A coreless motor drives a servo's gear train through this part, at 24,000 rpm without load and 0.35 mN m at stall, in both directions. The motor's 0.8 mm shaft stands 3 mm out of its face and has eight straight ridges, 0.04 mm high, from 1.15 to 1.85 mm above that face; the mating acetal wheel (24 teeth, module 0.2, 20 degrees, shift -0.6) lies from 2.1 to 2.9 mm above it, 3.2 mm off the shaft's axis. The part is already on the shaft when the shaft is pushed through a 2.19 mm hole into the gear room, which is greased. We need 200,000 a year.

The centre distance gives 2 x 3.2 / 0.2 = 32 teeth for the pair, which leaves 8 for this pinion. Its tips are 2.14 mm across, so it passes the 2.19 mm hole with 0.025 mm to spare all round.

Under the tooth roots there is only 0.25 mm of material round the shaft, too little to press over ridges. The pinion therefore has a plain hub below its teeth, 1.8 mm across and 1 mm long, with a wall of 0.5 mm. The ridges bite there and carry the torque. The bore is 0.79 mm, a light press on the shaft.

The teeth are 1 mm long and stand over the wheel by 0.1 mm at each end. They carry only 0.35 / 0.8 = 0.44 N, so plain PA6 is strong enough, and it runs well on acetal. It is injection moulded, with the gate on the hub's end, away from the teeth.

The model, in build123d:

```python
"""Motor pinion. z = 0 is the hub's end, 1 mm above the motor's face; the teeth are at the top."""

import math
from build123d import *

LEAD_IN = 0.15  # led_in_hole's default; the bore here takes BORE_LEAD_IN
MOTOR_PINION = (8, 0.2, 0.4, 20, 2.14, 1.29)
BORE_LEAD_IN = 0.05
PRESS = 0.01
MOTOR_SHAFT_D = 0.8
PINION_HUB_D, PINION_HUB_H, PINION_FACE = 1.8, 1, 1


def gear_outline(teeth, module, shift, pressure_angle, tip_d, root_d):
    """Involute teeth with fully rounded roots; the first tooth points along +x."""
    alpha = math.radians(pressure_angle)
    pitch_r = teeth * module / 2
    base_r = pitch_r * math.cos(alpha)
    tip_r, root_r = tip_d / 2, root_d / 2
    foot_r = max(base_r, root_r + 0.45 * module)
    thickness = module * (math.pi / 2 + 2 * shift * math.tan(alpha))

    def half_angle(r):
        roll = math.acos(min(base_r / r, 1))
        return math.degrees(thickness / (2 * pitch_r) + math.tan(alpha) - alpha - math.tan(roll) + roll)

    def point(r, angle):
        return Vector(r, 0).rotate(Axis.Z, angle)

    radii = [foot_r + (tip_r - foot_r) * (k / 4) ** 1.5 for k in range(5)]
    step = 360 / teeth
    rising = [point(r, -half_angle(r)) for r in radii]
    falling = [point(r, half_angle(r)) for r in reversed(radii)]
    with BuildLine(mode=Mode.PRIVATE) as tooth:
        Spline(*rising)
        ThreePointArc(rising[-1], point(tip_r, 0), falling[0])
        Spline(*falling)
        ThreePointArc(falling[-1], point(root_r, step / 2), point(foot_r, step - half_angle(foot_r)))
    with BuildSketch(mode=Mode.PRIVATE) as outline:
        make_face([edge.rotate(Axis.Z, k * step) for k in range(teeth) for edge in tooth.edges()])
    return outline.sketch


def led_in_hole(diameter, depth, lead_in=LEAD_IN):
    """The room of a hole that runs up from z = 0, with a chamfer at its mouth."""
    r = diameter / 2
    with BuildPart(mode=Mode.PRIVATE) as room:
        with BuildSketch(Plane.XZ):
            Polygon((0, 0), (r + lead_in, 0), (r, lead_in), (r, depth), (0, depth), align=None)
        revolve(axis=Axis.Z)
    return room.part


with BuildPart() as pinion:
    Cylinder(PINION_HUB_D / 2, PINION_HUB_H, align=(Align.CENTER, Align.CENTER, Align.MIN))
    with BuildSketch(Plane.XY.offset(PINION_HUB_H)):
        add(gear_outline(*MOTOR_PINION))
    extrude(amount=PINION_FACE)
    add(led_in_hole(MOTOR_SHAFT_D - PRESS, PINION_HUB_H + PINION_FACE, BORE_LEAD_IN), mode=Mode.SUBTRACT)

result = pinion.part
```
